Top half of a 155 g toy quadcopter's body. Heights are from the ground, radii from the centre, in mm.
- It meets the lower half at a seam 104.5 high out to radius 32, falling evenly to 96.5 at radius 85, then level. The outline is shared: four diagonal arms about 25 wide, with round pods 34.6 across at radius 109.6.
- In each pod it holds down a drive's 1 mm deck, top at 94.5, against 0.7 N of lift.
- Screws 1.7 x 6 come from below, heads seated at 92.3: two per pod, 14 inboard of the rotor axis and 9.8 to each side, and one per arm at radius 56, where the lower post ends at 93.5.
- Each drive rises through the pod and narrows upward. At a height of 102 it has a 14.1 tower 15.4 inboard, a 6.5 column on the axis, and 1.3 ribs.
- A guard rests on each pod at 102.5. Its two hooks, 3.4 wide at ±67°, catch at 101.7.
- Leads inside arch up to 105.
- 100,000 a year.

A large skin on a light aircraft has to be thin, so I mould it in polypropylene impact copolymer, 0.7 mm thick. That also puts the pod roof's underside at 101.8, just above the guard's hooks. The crown stands at 115.5, well clear of the leads.

Twelve bosses of 3.6 mm reach down from the roof. The eight in the pods end at 94.5 and press on the drive decks; the four on the arms end at 93.5 and meet the lower posts. In the pods the screws keep 6 - 1.2 - 1 = 3.8 mm of thread. All bosses are cored right up to the roof, because a solid boss on so thin a wall would leave a sink mark. One more small post per pod holds down the deck's outer end. Coring makes the marks shallower but does not prevent them: at the roof the bosses' walls are still 1.2 to 1.4 mm thick, up to twice the roof's 0.7, and the small posts are solid, 2.1 mm across.

A keyhole in each pod follows tower, column and ribs with about 0.3 mm of play, so the shell drops over all four drives at once. Two notches per pod let the guard's hooks in. A low bead crosses each arm.

The part in build123d (millimetres):

```python
"""Upper shell."""

import functools
import math
from build123d import *

WALL = 0.7
ABS_WALL = 1.0
DRAFT = 1.0
BORE_DRAFT = 0.6
SHELL_SCREW = dict(d=1.7, length=6, pilot=1.35, clear=1.9, boss=3.6, well=3.5)
ROTOR_XY = 77.5
ARM = ROTOR_XY * math.sqrt(2)
ROTORS = {"front left": (-45, 127, 1), "front right": (-135, 40, -1), "rear right": (135, 130, 1), "rear left": (45, 38, -1)}
ARM_ANGLES = [angle for angle, _, _ in ROTORS.values()]
POD_SEAM = 96.5
POD_TOP = 102.5
POD_R = 17.3
SEAM_LINE = [(0, 104.5), (32, 104.5), (85, POD_SEAM), (170, POD_SEAM)]
CROWN_LINE = [(0, 115.5), (20, 115.5), (51, 108.8), (85, 101.4), (98, POD_TOP), (170, POD_TOP)]
CROWN_BLEND = 20
NOSE_ROWS = [(0, -41.5, 0, -33, 72.5, 0, -26.5, 0, -21), (13, -43, 13, -34.2, 72.5, 12.5, -27.5, 9.5, -22), (24.5, -46.7, 23.5, -43, 89.5, 23, -30.5, 21.5, -29)]
WAIST_ROWS = [(45.3, -21.6, 42, -22.5, 88, 30.5, -23, 28, -21), (38.6, -11, 34.5, -11.3, 85, 21.5, -12.5, 20, -10), (36.7, 0, 32.3, 0, 84, 19.3, 0, 18, 0)]
ARM_ROWS = [(63, 14, 13, 90, 5.3, 4), (77, 12.3, 11.6, 89.3, 5.8, 4), (88, 12.3, 11.7, 88.7, 6.6, 5), (95, 13.4, 12.9, 88.7, 8, 7.6)]
POD_ROW = (POD_R, 16.9, 88.7, 12.4, 13.2)  # about the rotor: radii of rim and chine, the chine's height, radii of the floor's and the crown's edges
POD_ANGLES = (120, 60, 0, -60, -120)
BEAD_R, BEAD_W, BEAD_H = 75, 1.4, 0.4  # a bead across the back of each arm
MODULE = 0.4
PINION_TEETH = 11
GEAR_TEETH = 66
MOTOR_X = -MODULE * (PINION_TEETH + GEAR_TEETH) / 2
DECK_Z, DECK_T = 93.5, 1.0
DECK_TOP = DECK_Z + DECK_T
TOWER_R = 6.9
COLUMN_R = 3.05
COLUMN_RIB = (4.7, 5.6)
POD_SCREWS = [(-14, -9.8), (-14, 9.8)]
BODY_SCREW = 56  # from the centre, on each arm's axis
TONGUE_X = 14.7
TAB_ANGLE, TAB_R, TAB_W, TAB_Z = 67, (13.8, 16.6), 3.4, 99


def pod_frame(angle):
    return Rot(0, 0, angle) * Pos(ARM, 0, 0)


def polar(r, angle):
    return r * math.cos(math.radians(angle)), r * math.sin(math.radians(angle))


def height(line, x, y):
    """Height of a turned line over the point x, y."""
    r = math.hypot(x, y)
    (r0, z0), (r1, z1) = next(pair for pair in zip(line, line[1:]) if r <= pair[1][0])
    return z0 + (z1 - z0) * (r - r0) / (r1 - r0)


def under(line, lift=0.0, blend=0):
    """All that lies under a line turned about z, after the line is moved along its normal by lift."""
    slopes = [0, *(math.atan2(b[1] - a[1], b[0] - a[0]) for a, b in zip(line, line[1:])), 0]
    moved = [(r - lift * math.sin((p + q) / 2) / math.cos((p - q) / 2), z + lift * math.cos((p + q) / 2) / math.cos((p - q) / 2)) for (r, z), p, q in zip(line, slopes, slopes[1:])]
    with BuildPart() as below:
        with BuildSketch(Plane.XZ) as profile:
            Polygon((0, 40), (line[-1][0], 40), *moved[::-1], align=None)
            if blend:
                fillet(profile.vertices().filter_by(lambda v: 1 < v.X < line[-1][0] - 1), blend)
        revolve(axis=Axis.Z)
    return below.part


def taper(d, z0, z1, draft=BORE_DRAFT):
    """A drafted pin along z: d across at z0, wider toward z1 (narrower, if the draft is negative)."""
    foot, length = Plane((0, 0, z0), z_dir=(0, 0, z1 - z0)), abs(z1 - z0)
    return Solid.make_cone(d / 2, d / 2 + length * math.tan(math.radians(draft)), length, foot) if draft else Solid.make_cylinder(d / 2, length, foot)


def block(xs, ys, z0, z1, draft=0.0):
    """A block between two x and two y at z0, which widens toward z1 by its draft."""
    more = abs(z1 - z0) * math.tan(math.radians(draft))
    ring = lambda z, e: Wire.make_polygon([(min(xs) - e, min(ys) - e, z), (max(xs) + e, min(ys) - e, z), (max(xs) + e, max(ys) + e, z), (min(xs) - e, max(ys) + e, z)])
    if not draft:
        return Solid.make_box(abs(xs[1] - xs[0]), abs(ys[1] - ys[0]), abs(z1 - z0), Plane((min(xs), min(ys), min(z0, z1))))
    return Solid.make_loft([ring(z0, 0), ring(z1, more)], ruled=True)


def across(width, middle=0.0):
    return middle - width / 2, middle + width / 2


def at_each(points, solid):
    return [Pos(*point) * solid for point in points]


def in_pods(*solids):
    return [pod_frame(angle) * solid for angle in ARM_ANGLES for solid in solids]


def outline_rows():
    """The rows of the hull's outline, all the way round, anticlockwise from the nose."""
    spot = lambda u, v: ((u - v) / math.sqrt(2), -(u + v) / math.sqrt(2))
    flank = lambda side: [(*spot(u, side * rim), *spot(u, side * chine), z, *spot(u, side * floor), *spot(u, side * crown)) for u, rim, chine, z, floor, crown in ARM_ROWS]
    about = lambda r, angle: spot(ARM + polar(r, angle)[0], polar(r, angle)[1])
    rim, chine, z, floor, crown = POD_ROW
    pod = [(*about(rim, a), *about(chine, a), z, *about(floor, a), *about(crown, a)) for a in POD_ANGLES]
    quarter = NOSE_ROWS + flank(1) + pod + flank(-1)[::-1] + WAIST_ROWS
    flip = lambda row, sx, sy: tuple(v * s for v, s in zip(row, (sx, sy, sx, sy, 1, sx, sy, sx, sy)))
    half = quarter + [flip(row, 1, -1) for row in quarter[-2::-1]]
    return half + [flip(row, -1, 1) for row in half[-2:0:-1]]


def headings(ring):
    """The level direction of a closed ring at each of its points."""
    level = lambda v: Vector(v.X, v.Y, 0)
    steps = [level(b - a) for a, b in zip(ring, ring[1:] + ring[:1])]
    return [(p.normalized() * q.length + q.normalized() * p.length).normalized() for p, q in zip(steps[-1:] + steps, steps)], steps


def tangents(ring):
    """Each point's tangent, whose climb never overshoots, and the handle length of the span that follows it."""
    ways, steps = headings(ring)
    climbs = [(b.Z - a.Z) / s.length for a, b, s in zip(ring, ring[1:] + ring[:1], steps)]
    tilted = [w + Vector(0, 0, 2 * p * q / (p + q) if p * q > 1e-9 else 0) for w, p, q in zip(ways, climbs[-1:] + climbs, climbs)]
    return tilted, [s.length / 3 / math.cos(math.radians(a.get_angle(b)) / 4) ** 2 for s, a, b in zip(steps, ways, ways[1:] + ways[:1])]


def skin(rings, bands, wall=0.0):
    """A solid between closed rings, listed from the top down; the first and the last are level. Each band is a smooth belt that starts and ends
    on a ring and is drawn toward the ring between. With wall: the room inside a shell of that thickness."""
    count = len(rings[0])
    spans = tangents(rings[1])[1]
    nets = []
    for ring in rings:
        ways, own = tangents(ring)
        net = []
        for i, (point, way) in enumerate(zip(ring, ways)):
            handle = way * min(own[i - 1] / spans[i - 1], own[i] / spans[i])
            net += [point - handle * spans[i - 1], point, point + handle * spans[i]]
        nets.append(net[1:] + net[:1])
    if wall:
        moved = []
        for k, net in enumerate(nets):
            moved.append([])
            for i, point in enumerate(net):
                along = (net[(i + 1) % len(net)] - point).normalized() + (point - net[i - 1]).normalized()
                legs = [nets[j + 1][i] - nets[j][i] for j in (max(k - 1, 0), min(k, len(nets) - 2))]
                a, b = (along.cross(leg).normalized() for leg in legs)
                shift = (a + b) * (wall / (1 + a.dot(b)))
                moved[k].append(point + (shift if 0 < k < len(nets) - 1 else Vector(shift.X, shift.Y, 0)))
        nets = moved
    span = lambda k, i: [nets[k][(3 * i + j) % (3 * count)] for j in range(4)]
    faces = [Face.make_bezier_surface([span(k, i) for k in band]) for band in bands for i in range(count)]
    lids = [Face(Wire([Edge.make_bezier(*span(k, i)) for i in range(count)])) for k in (0, -1)]
    return Solid(Shell(faces + lids)).fix()


def rim_ring(lift):
    return [Vector(row[0], row[1], height(SEAM_LINE, row[0], row[1]) + lift) for row in outline_rows()]


def leaning(ring, z, angle):
    """The ring carried to a level at z, leaning outward by an angle."""
    return [Vector(p.X, p.Y, z) + Vector(w.Y, -w.X, 0) * (abs(z - p.Z) * math.tan(math.radians(angle))) for p, w in zip(ring, headings(ring)[0])]


def between(a, b, out, up):
    """A ring between two others: these shares of the way in plan and in height."""
    return [Vector(p.X + (q.X - p.X) * out, p.Y + (q.Y - p.Y) * out, p.Z + (q.Z - p.Z) * up) for p, q in zip(a, b)]


def upper_hull(wall=0.0):
    """The back of body, arms and pods, as one body that runs on under the seam."""
    rim = rim_ring(1.0)
    spine = [Vector(*row[7:9], height(CROWN_LINE, *row[7:9]) + 0.6) for row in outline_rows()]
    rings = [leaning(spine, 125, -0.5), spine, between(rim, spine, 0.1, 0.72), rim, leaning(rim, 91 - wall, 1.5)]
    return skin(rings, [(0, 1), (1, 2, 3), (3, 4)], wall) & under(CROWN_LINE, -wall, CROWN_BLEND)


def on_arms(r, *solids):
    """Copies of solids on each arm's axis, r from the centre, with their +x outboard."""
    return [Rot(0, 0, angle) * Pos(r, 0, 0) * solid for angle in ARM_ANGLES for solid in solids]


def lead_in(screw, z, way):
    return Solid.make_cone(screw["d"] / 2 + 0.15, screw["pilot"] / 2 - 0.05, 0.4, Plane((0, 0, z - 0.05 * way), z_dir=(0, 0, way)))


def cored_boss(screw, face, root):
    """A boss from its face to the wall at root, cored all the way against sink marks."""
    return taper(screw["boss"], face, root) - taper(screw["pilot"] + 0.05, face, root, -BORE_DRAFT) - lead_in(screw, face, math.copysign(1, root - face))


def tower_plan(grow):
    """Motor tower, bearing column, its three ribs and the web between, seen from above."""
    with BuildSketch() as plan:
        Circle(COLUMN_R + grow)
        with Locations((MOTOR_X, 0)):
            Circle(TOWER_R + grow)
        Rectangle(-MOTOR_X, ABS_WALL + 2 * grow, align=(Align.MAX, Align.CENTER))
        with PolarLocations(0, 3, -90, 270):
            Rectangle(COLUMN_RIB[1] + 0.1, ABS_WALL + 2 * grow, align=(Align.MIN, Align.CENTER))
    return plan.sketch


def upper_holes():
    """The keyhole round each tower, and the notches for each guard's tabs."""
    with BuildPart() as keyhole:
        with BuildSketch(Plane.XY.offset(POD_TOP - 3.5)):
            add(tower_plan(0.4))
        extrude(amount=5, taper=-DRAFT)
    notches = at_tabs(block((TAB_R[0] - 0.1, POD_R + 1), across(TAB_W + 0.25), TAB_Z, POD_TOP + 1, DRAFT))
    return in_pods(keyhole.part, *notches)


@functools.cache
def upper_room():
    """All that lies under the seam or inside the upper shell, less its bosses."""
    screw, top = SHELL_SCREW, CROWN_LINE[0][1]
    tongue_post = Pos(TONGUE_X - 0.3, 0) * taper(2, DECK_TOP, top, 0.5)
    return upper_hull(WALL) + under(SEAM_LINE) - [*in_pods(*at_each(POD_SCREWS, cored_boss(screw, DECK_TOP, top)), tongue_post), *on_arms(BODY_SCREW, cored_boss(screw, DECK_Z, top))]


@functools.cache
def upper_outside():
    beads = on_arms(BEAD_R, block(across(BEAD_W), across(2 * POD_R), POD_SEAM - 2, POD_TOP + 4, -2))
    return upper_hull() + (upper_hull(-BEAD_H) & Compound(beads))


def at_tabs(solid):
    return [Rot(0, 0, s * TAB_ANGLE) * solid for s in (-1, 1)]


with BuildPart() as shell:
    add(upper_outside())
    add(upper_room(), mode=Mode.SUBTRACT)
    add(upper_holes(), mode=Mode.SUBTRACT)

result = shell.part
```
